A robot arm stands on this part. With the machine's mounting face as datum, four M8 bolts go down into the machine on a 170 mm circle, and two 8 mm locating pins stand on the same circle at 45° to them. The first joint, 148 mm across, meets the part at a seam 94.7 mm up, with 20 radial teeth (flanks 30° to the face; one of them, in line with a locating pin, is 1.7 mm wider and sets the angle), a 110 mm recess and a clamp 12 mm wide on 122 mm cones. The supply cable enters from the side through an M16 x 1.5 gland, 15 mm up, and its earth core and screen end in M4 ring terminals inside, where the wires also need room to turn with the joint. The pad is 210 mm across. Tilting and twisting moments reach 475 N m when a brake slips. Build 1,500 a year for factory air, with edges that are safe to touch.

The part is a bell: wide at the bolts, narrow at the joint, and hollow for the wires. A gravity die casting in A356 gives that form close to size; it is then turned all over, because both ends locate other parts.

- The skirt is 190 mm across, which leaves 5.75 mm outside each 8.5 mm bolt hole.
- A tilt of 475 N m loads the worst bolt with 475 / 0.17 = 2.8 kN. The heads sit 24 mm up, in pockets milled into the cone and flared outward so that a key gets in.
- One pin has a hole and the other a 13 mm slot, so that spacing errors don't jam them.
- The room is 144 mm wide up to a ledge at 30 mm, where the two M4 earth threads are. Between room and bolt pockets 4 mm remain.
- The wall at the gland is 14 mm thick, enough for its thread, with a flat 25 mm seat.
- Tumbling breaks the milled edges.

CAD program (build123d, mm):

```python
"""Foot. z = 0 is the mounting face, and z points up to the joint. Size lists a whole joint; the foot uses only its outside and its coupling."""

import math
from functools import cache
from build123d import *

SHOULDER_HEIGHT = 180.7
UPPER_ARM_OFFSET = 176  # sideways from the base axis
WRIST_DROP = 119.85
LEAD_IN = 0.5
EDGE_BREAK = 0.3  # on the shoulder under the clamp, where a hand meets it
PITCH = {2: 0.4, 3: 0.5, 4: 0.7, 5: 0.8, 6: 1}
FLANK = math.tan(math.radians(30))  # coupling teeth and clamp vee
POCKET_FACE = 0.5
SPIGOT_TOP = 2
TIP_GAP, KEY_EXTRA = 0.5, 0.5  # under each tooth; the key tooth's pocket is this much deeper
KEY_PLAY = 0.6  # a side: the key tooth only sets the angle; its flanks stay 0.3 clear, and the equal teeth bear
BEARING_WIDTH = 7
SEAL_WIDTH = 4
SEAL_LIP = 1.5  # between front seal and front bearing
GEAR_PILOT = 2.5
CARRIER_SPIGOT = 3
CARRIER_HUB = 7.2
STAR = 2
FRICTION_WASHER = 1.2
PIN_BODY = 9.7
PIN_COLLAR = 0.8
PIN_NECK_D = 2.5
PIN_STROKE = 2.8
PIN_CLEAR = 0.7
PIN_OVERTRAVEL = 0.6  # this and the PIN sizes above belong to the joint's brake, not to the foot's locating pins
CODE_RING, READER, READ_GAP = 1, (5, 8, 1), 0.5
BOARD = 1.6
BOARD_POST = 20
PLATE_POST = 8
BLOCK_CLEAR = 1.2


class Size:
    """One joint size. A module's z runs from the output to the cap, its side port points along x, and both axes cross at the origin."""

    def __init__(s, k):
        def pick(*large_medium_small):
            return large_medium_small[k]

        s.name = pick("Large", "Medium", "Small")
        # skin
        s.r = pick(74, 59, 45)
        s.out = pick(86, 70, 64)  # to the output's clamp
        s.port = pick(UPPER_ARM_OFFSET - s.out, 70, WRIST_DROP - s.out)  # to the port's clamp
        s.blend = pick(34, 26, 13)  # how much the radius between barrel and port grows toward the sides
        s.rim = pick((33, 59, 77.5), (27, 49, 62.5), (13, 34.5, 48.5))  # its height opposite the port, on the axis and over the port
        s.crown = pick(84, 69, 56)
        s.cap_edge = pick(13, 11, 10)
        s.posts = pick((30, 90, 150, 210, 270, 330), (45, 135, 225, 315), (60, 180, 300))
        s.post_r = pick(62.5, 49.5, 36.2)
        s.band = pick(1.5, 1.5, 1.2)
        s.wall = pick(5, 4, 3.2)
        # coupling
        s.m = pick(5, 4, 3)  # screws of gear and clamp
        s.clamp = pick(6, 5, 3.8)  # half its width
        s.vee_r, s.vee_tip, s.neck_r = pick((61, 2.6, 57.3), (48, 2.2, 45), (36, 1.8, 33.5))
        s.pilot_r, s.mouth_r = pick((55, 51), (42.5, 39.5), (32.2, 29.5))
        s.neck_wall = pick(6.5, 7.5, 4.5)  # the least that joins a port's neck to its shell
        s.neck_root = pick(1, 1, 0.8)  # radius where a neck meets its shoulder
        s.teeth, s.pocket = pick((20, 2), (16, 1.7), (16, 1.3))
        s.clamp_screw_x, s.clamp_seat, s.clamp_screw = pick((66.9, 8, 20), (52.8, 7, 16), (39.8, 6, 12))
        s.slide = pick((1.1, 2), (1.1, 1.5), (0.9, 1.5))  # sliding ring's step: how far it lies under the clamp's outside, and its width
        s.slide_grip = pick(0.4, 0.3, 0.25)  # a side: the ring is stretched by 0.55% onto its step, and still bears on it all round at 75 C
        s.shoulder = s.clamp + pick(1, 1, 0.9)
        s.clamp_r = s.r - s.band
        s.step_r = s.clamp_r - s.slide[0]
        s.band_end = s.clamp + 0.4 + s.slide[1]
        s.vee_root = s.vee_tip + (s.vee_r - s.neck_r) * FLANK
        s.tooth_tip = POCKET_FACE - s.pocket + TIP_GAP
        # gear
        s.gear = pick(32, 25, 20)
        s.gear_r, s.gear_bolt_r, s.spline_r, s.spline_bolt_r, s.pitch_r = pick((70, 65, 55, 50, 40.5), (55, 51, 42.5, 38.5, 32), (41, 38, 33, 29, 25))
        s.gear_length, s.gear_grip, s.spline_width, s.cam_width = pick((44, 25, 16, 21), (37, 22, 13, 18), (28, 19, 9, 14))
        s.land_r, s.brim_ring_r = s.spline_r - 1, s.spline_r + 2  # the gear's seat starts here, and its O-ring lies here
        s.gear_turn = pick(15, 0, 15)  # keeps the gear's screws clear of the posts
        s.flange, s.flange_screw, s.counterbore = pick((13, 16, 9), (11, 12, 7.5), (8.5, 8, 6))
        s.bulkhead = 2 * s.m
        # motor, shaft and what sits on it
        s.stator_r, s.stack, s.overhang, s.gap_r, s.rotor_r, s.stator_rim = pick((49, 23, 5.5, 36.5, 30, 2.2), (38, 18, 5, 27.5, 22, 2), (27, 16, 4, 19, 14, 1.6))
        s.journal_r, s.seat_r, s.bore_r = pick((20, 17.5, 14.5), (15, 14, 11.5), (10, 9, 7.5))
        s.cam_seat_r = s.seat_r + pick(0.03, 0.025, 0.02)  # pressed into the wave generator
        s.tube_seal = pick((17.5, 4), (14, 4), (10, 3))  # outside radius and width
        s.bearing_r, s.boss_r = s.journal_r + 6, s.journal_r + 9
        s.seal_r = s.journal_r + pick(3.5, 3.5, 3)
        s.preload = pick((0.9, 1.6, 2.7, 4, 300), (0.8, 1.6, 3, 3, 180), (0.55, 1.6, 2.7, 3, 100))  # wave washer: thickness, fitted and free height, waves, newtons
        s.clip, s.groove_r, s.clip_width = pick((1.5, 16.5, 3.9), (1.5, 13.3, 3.2), (1.2, 8.5, 2.4))  # DIN 471
        s.disc = pick((0.6, 0.9, 1.7, 335), (0.5, 0.8, 1.5, 188), (0.35, 0.6, 1.05, 125))  # the brake's disc spring: thickness, fitted and free height, newtons
        s.washer_r, s.flat_r = pick(22.5, 20, 12.5), s.groove_r + 0.1  # two flats on the shaft drive the friction washers
        s.tube_r, s.tube_bore_r, s.tube_seat_r = pick((14, 11.5, 12.5), (11, 9, 10), (7, 5, 6))
        s.tube_bearing_r, s.tube_bearing = pick((16, 6705), (13.5, 6704), (9, 6701))
        s.hub_r = pick(18.4, 15, 10.2)
        s.code_r = pick(23.5, 20.5, 15.5)
        s.hub_flange_r = s.code_r - 1
        s.key_angle = pick(240, 255, 215)  # where a key reaches the set screw between the posts
        s.reader_r = s.code_r - 1.5
        s.pin_r, s.brake_angle, s.spokes = pick((34, 180, 4), (28, 180, 3), (22, 130, 3))
        s.carrier_bolt_r, s.carrier_r, s.lead_angle = pick((53, 56.5, 15), (42, 45.5, 22), (30.5, 33.2, 25))
        s.star_r = s.pin_r - PIN_NECK_D / 2 - 0.45
        s.carrier_angles = pick((45, 135, 225, 310), (0, 90, 180, 265), (0, 90, 195, 265))  # clear of the posts, and out of step, so that the carrier fits one way only
        s.block_angle, s.block_width, s.block_length, s.block_screw_x = pick((63, 22, 22, 35.5), (67, 21, 20, 29.5), (70, 17, 15, 21.5))  # under the bridge
        s.block_x = s.code_r + BLOCK_CLEAR
        s.window, s.sill = pick((20, 8), (16, 6), (12, 8))  # the cable window reaches so far above and below the port's axis
        s.room_r = s.r - s.wall
        s.board_r, s.board_flat, s.board_notch = s.post_r + 3.9, s.room_r - pick(17, 13, 11), pick(48, 52, 56)
        s.plate_r, s.plate_posts = pick(46, 36, 24), [a for a in s.posts if 50 < a < 310]  # clear of the sockets
        s.cap_posts = pick((35, 20, 15, 15, 20, 35), (22, 8, 8, 22), (10, 6, 10))
        # stations along the axis
        s.z_end = -s.out + s.clamp + 0.4
        s.z_spline = -s.out + s.flange
        s.z_brim = s.z_spline + s.gear_length
        s.z_floor = s.z_brim + s.bulkhead
        s.z_hub = s.z_floor - BEARING_WIDTH - SEAL_LIP - SEAL_WIDTH
        s.z_cam = s.z_spline + GEAR_PILOT + 1
        s.z_stack = s.z_floor + 1 + s.overhang
        s.z_deck = s.z_stack + s.stack + s.overhang + 0.5 + CARRIER_SPIGOT
        s.z_rear = s.z_deck - CARRIER_SPIGOT
        s.z_brake = s.z_deck + CARRIER_HUB + 0.5
        s.z_star = s.z_brake + FRICTION_WASHER
        s.z_clip = s.z_star + STAR + FRICTION_WASHER + s.disc[1]
        s.z_pin = s.z_star - PIN_CLEAR - PIN_BODY
        s.z_well = s.z_pin - PIN_OVERTRAVEL
        s.z_sleeve = s.z_pin + PIN_COLLAR + PIN_STROKE
        s.z_board = s.z_deck + BOARD_POST
        s.z_parts = s.z_board + BOARD
        s.z_motor_code = s.z_board - READER[2] - READ_GAP - CODE_RING
        s.z_hub_screw = (s.z_clip + s.clip + s.z_motor_code) / 2
        s.z_tube_bearing = s.z_motor_code + 0.5
        s.z_output_code = s.z_parts + READER[2] + READ_GAP
        s.z_plate = s.z_parts + PLATE_POST
        s.z_tie = pick(48, 33, 35.5)  # on the bar over the cable window
        # sockets on the joint board: power and bus for the shaft, power and bus for the port, motor; on the large one also the fused power for the elbow
        s.socket_x = pick(38, 31, 22.5)
        s.brake_socket, s.thermistor_socket = pick(((-50, -4), (33, 49)), ((-40, -17), (22, 42)), ((-31, 8), (8, 34.5)))
        s.socket_y = dict(zip(("J1", "J3", "J2", "J4", "J5", "J8"), pick((-22, -35, 3.5, 16.3, 32, -9.3), (-17.2, -26.3, -7.8, 1.3, 18.3), (-12.5, -22, -2.3, 7.2, 18.8))))


LARGE, MEDIUM, SMALL = SIZES = Size(0), Size(1), Size(2)
FOOT_R, FOOT_SKIRT, FOOT_CONE = 95, 28, 80
FOOT_HEIGHT = SHOULDER_HEIGHT - LARGE.out
FOOT_BOLT_R, FOOT_HOLE, FOOT_SEAT = 85, 8.5, 24  # four M8 on a 170 circle
FOOT_POCKET_R, FOOT_POCKET_FLARE = 9, 40
FOOT_ROOM_R, FOOT_LEDGE, FOOT_THROAT_R = 72, 30, 60
FOOT_PIN, FOOT_PIN_DEPTH, FOOT_PIN_SLOT = 8, 10, 13  # hole and slot for 8 mm locating pins
GLAND_HEIGHT = 15
GLAND_SEAT = 86
GLAND_RECESS = 25
GLAND_THREAD = 16
EARTH_R, EARTH_ANGLES = 66, (0, 150)  # screws for the earth core and the cable's screen
UP = (Align.CENTER, Align.CENTER, Align.MIN)
DOWN = (Align.CENTER, Align.CENTER, Align.MAX)


def polar(r, angle, z=0):
    return Vector(r * math.cos(math.radians(angle)), r * math.sin(math.radians(angle)), z)


def around(r, count, start=0, z=0):
    return [polar(r, start + 360 * k / count, z) for k in range(count)]


def outline(corners):
    """Corners are (r, z), (r, z, chamfer) or (r, z, -radius). Gives each point with the centre of the arc that leads to it, or None after a line."""
    points, out = [Vector(c[0], c[1]) for c in corners], []
    for k, (p, corner) in enumerate(zip(points, corners)):
        if len(corner) == 2:
            out.append((p, None))
            continue
        back, on = (points[k - 1] - p).normalized(), (points[(k + 1) % len(points)] - p).normalized()
        half, size = math.acos(back.dot(on)) / 2, corner[2]
        leg = size if size > 0 else -size / math.tan(half)
        out += [(p + back * leg, None), (p + on * leg, None if size > 0 else p - (back + on).normalized() * size / math.sin(half))]
    return out


def section(corners, plane=Plane.XZ):
    path = outline(corners)
    with BuildSketch(plane) as sketch:
        with BuildLine():
            for (a, _), (b, centre) in zip(path, path[1:] + path[:1]):
                if centre is None:
                    Line(a, b)
                else:
                    ThreePointArc(a, centre + ((a + b) / 2 - centre).normalized() * (a - centre).length, b)
        make_face()
    return sketch.sketch


def turned(corners):
    with BuildPart() as part:
        revolve(section(corners), Axis.Z)
    return part.part


def tap_drill_depth(m, depth):
    return depth + 3 * PITCH[m]


@cache
def blind_thread(m, depth):
    """What tap and tap drill take out below z = 0."""
    core, deep = (m - PITCH[m]) / 2, tap_drill_depth(m, depth)
    return turned([(0, 0), (m / 2, 0), (m / 2, -depth), (core, -depth), (core, -deep), (0, -deep - core / math.tan(math.radians(70)))])


def vee(s, side, z=0):
    """A flange's cone and neck, outward from the clamp's middle at z."""
    return [(s.vee_r, z + side * s.vee_tip), (s.neck_r, z + side * s.vee_root)]


def pocket_flange(s, z=0):
    """From the mouth over the spigot and the face to the foot of the shoulder."""
    spigot = s.pilot_r - 0.05
    return [(s.mouth_r, z + SPIGOT_TOP, 0.3), (spigot, z + SPIGOT_TOP, LEAD_IN), (spigot, z + POCKET_FACE), (s.vee_r, z + POCKET_FACE), *vee(s, -1, z), (s.neck_r, z - s.shoulder, -s.neck_root)]


def pocket_floor(s, k):
    return POCKET_FACE - s.pocket - KEY_EXTRA * (k == 0)


@cache
def wedges(s, key_play=KEY_PLAY):
    """Radial wedges with 30 degree flanks: the pockets of one flange and, cut short and without the key's play, the teeth of the other."""
    with BuildPart() as part:
        for k in range(s.teeth):
            way, floor, play = polar(1, 360 * k / s.teeth), pocket_floor(s, k), key_play * (k == 0)
            half, bottom = play + (SPIGOT_TOP + 0.05 - floor) / FLANK, [(-play, floor), (play, floor)] if play else [(0, floor)]
            with BuildSketch(Plane(way * (s.mouth_r - 2), Vector(0, 0, 1).cross(way), way)):
                Polygon(*bottom, (half, SPIGOT_TOP + 0.05), (-half, SPIGOT_TOP + 0.05), align=None)
            extrude(amount=s.vee_r - s.mouth_r + 3)
    return part.part


def foot_profile():
    s, top = LARGE, FOOT_HEIGHT - LARGE.shoulder
    return [*pocket_flange(s, FOOT_HEIGHT), (s.r, top, EDGE_BREAK), (s.r, FOOT_CONE, -20), (FOOT_R, FOOT_SKIRT, -30), (FOOT_R, 0, 1), (FOOT_ROOM_R, 0, 1), (FOOT_ROOM_R, FOOT_LEDGE),
            (FOOT_THROAT_R, FOOT_LEDGE, 1), (FOOT_THROAT_R, top - 17), (s.mouth_r, top - 8)]


GLAND_PLANE = Plane((0, GLAND_SEAT, GLAND_HEIGHT), (1, 0, 0), (0, 1, 0))
EARTH_PLANES = [Plane(polar(EARTH_R, a, FOOT_LEDGE), polar(1, a), (0, 0, -1)) for a in EARTH_ANGLES]


def foot_pocket():
    apex, reach = FOOT_BOLT_R - FOOT_POCKET_R / math.sin(math.radians(FOOT_POCKET_FLARE)), 36
    half = reach * math.tan(math.radians(FOOT_POCKET_FLARE))
    return [(apex + reach, half), (apex, 0, -FOOT_POCKET_R), (apex + reach, -half)]


with BuildPart() as part:
    revolve(section(foot_profile()), Axis.Z)
    with Locations((0, 0, FOOT_HEIGHT)):
        add(wedges(LARGE), mode=Mode.SUBTRACT)
    for a in range(45, 360, 90):
        extrude(section(foot_pocket(), Plane((0, 0, FOOT_SEAT), polar(1, a), (0, 0, 1))), FOOT_HEIGHT, dir=(0, 0, 1), mode=Mode.SUBTRACT)
    with Locations(*around(FOOT_BOLT_R, 4, 45)):
        Hole(FOOT_HOLE / 2)
    with BuildSketch():
        with Locations((FOOT_BOLT_R, 0)):
            Circle(FOOT_PIN / 2)
        with Locations((-FOOT_BOLT_R, 0)):
            SlotOverall(FOOT_PIN_SLOT, FOOT_PIN)
    extrude(amount=FOOT_PIN_DEPTH, mode=Mode.SUBTRACT)
    with Locations(GLAND_PLANE):
        Cylinder(GLAND_RECESS / 2, 20, align=UP, mode=Mode.SUBTRACT)
        Cylinder(GLAND_THREAD / 2, 20, align=DOWN, mode=Mode.SUBTRACT)
    with Locations(*EARTH_PLANES):
        add(blind_thread(4, 9), mode=Mode.SUBTRACT)

result = part.part
```
